At the top of a belt lift, two identical supports guide the idler's axle, one on each side of the pulley. Design one. Take y outward from the belt's middle, z up from the mast's head plate, and x across.

The pulley's hub reaches y = 22. The axle, 25 mm across with flats 20 mm apart, has shoulders at y = 26.7 and ends at y = 66. It rests at z = 88 and must move 12 mm up or down to tension the belt, without turning. An M8 screw through it at y = 56 pushes down on your part, over solid head plate, with up to 1,400 N. Its hexagon head, at about z = 115, is turned from above with a socket.

The head plate has M8 threads at x = ±41, y = 66. A sheet cap lies at z = 187, with M5 screws at x = ±21, y = 56. Nothing may pass y = 80. We need 300 a year.

A channel of 4 mm S235, laser-cut and bent twice, gives a foot, an upright web and a top shelf in one piece. The web stands at y = 27, just outside the axle's shoulders, and both flanges turn outward to y = 76, away from the pulley.

The jack screw presses on the foot directly above the head plate. The 1,400 N therefore goes through 4 mm of steel in compression, about 39 N/mm² under the screw's tip, and the web only guides. Its slot is 20.3 mm wide for the flats and 49 mm high, which gives the axle its 12 mm each way.

The foot is 104 mm wide to reach the M8 screws in 9 mm holes. The sides taper to 60 mm at the shelf, which carries the cap alone. There a 22 mm hole passes the jack screw's socket, and two 6.4 mm holes take pressed-in M5 nuts.

The model, in CadQuery:

```python
"""Idler cheek."""

import cadquery as cq

CLEAR = {3: 3.4, 4: 4.5, 5: 5.5, 6: 6.6, 8: 9, 10: 11}
CLINCH = {5: (6.4, 8.7, 2), 6: (8.7, 11, 4)}  # shank, body, height
TOP_Z = 2150
CAP_T = 3
MAST_TOP = 1950
HEAD = (116, 160, 10)
IDLER_Z = 2048
SHAFT_D = 25
CHEEK_T = 4
CHEEK_IN = 27
CHEEK_OUT = 76
CHEEK_W = (104, 60)
JACK_OFF = 56
CHEEK_FOOT_X = 41
CHEEK_TOP_X = 21
AXLE_FLATS = 20
TENSION = 12
HEAD_Z = MAST_TOP + HEAD[2]
CHEEK_H = TOP_Z - CAP_T - HEAD_Z
CHEEK_SCREW_OFF = CHEEK_OUT - 10


def bent_block(y0, z0, z1, radius):
    """A block from y0 out to CHEEK_OUT, rounded along its two bends."""
    return (
        cq.Workplane("XY", origin=(0, y0, z0))
        .box(CHEEK_W[0], CHEEK_OUT - y0, z1 - z0, centered=(True, False, False))
        .edges("|X and <Y")
        .fillet(radius)
    )


foot, top = CHEEK_W[0] / 2, CHEEK_W[1] / 2
cheek = bent_block(CHEEK_IN, 0, CHEEK_H, 2 * CHEEK_T).cut(
    bent_block(CHEEK_IN + CHEEK_T, CHEEK_T, CHEEK_H - CHEEK_T, CHEEK_T)
)

half = [(foot, 0), (foot, 60), (top, CHEEK_H - 30), (top, CHEEK_H)]
cheek = cheek.intersect(
    cq.Workplane("XZ")
    .polyline(half + [(-x, z) for x, z in half[::-1]])
    .close()
    .extrude(-CHEEK_OUT)
)

w, h = AXLE_FLATS / 2 + 0.15, SHAFT_D / 2 + TENSION
cheek = cheek.cut(
    cq.Workplane("XZ")
    .center(0, IDLER_Z - HEAD_Z)
    .rect(2 * w, 2 * h)
    .extrude(-CHEEK_OUT)
    .edges("|Y")
    .fillet(3)
)

cheek = cheek.cut(
    cq.Workplane("XY")
    .pushPoints([(s * CHEEK_FOOT_X, CHEEK_SCREW_OFF) for s in (-1, 1)])
    .circle(CLEAR[8] / 2)
    .extrude(CHEEK_T)
)

cheek = cheek.cut(
    cq.Workplane("XY", origin=(0, JACK_OFF, CHEEK_H))
    .circle(11)  # passes the jack screw and its socket spanner
    .extrude(-CHEEK_T)
)
cheek = cheek.cut(
    cq.Workplane("XY", origin=(0, JACK_OFF, CHEEK_H))
    .pushPoints([(-CHEEK_TOP_X, 0), (CHEEK_TOP_X, 0)])
    .circle(CLINCH[5][0] / 2)
    .extrude(-CHEEK_T)
)

result = cheek
```
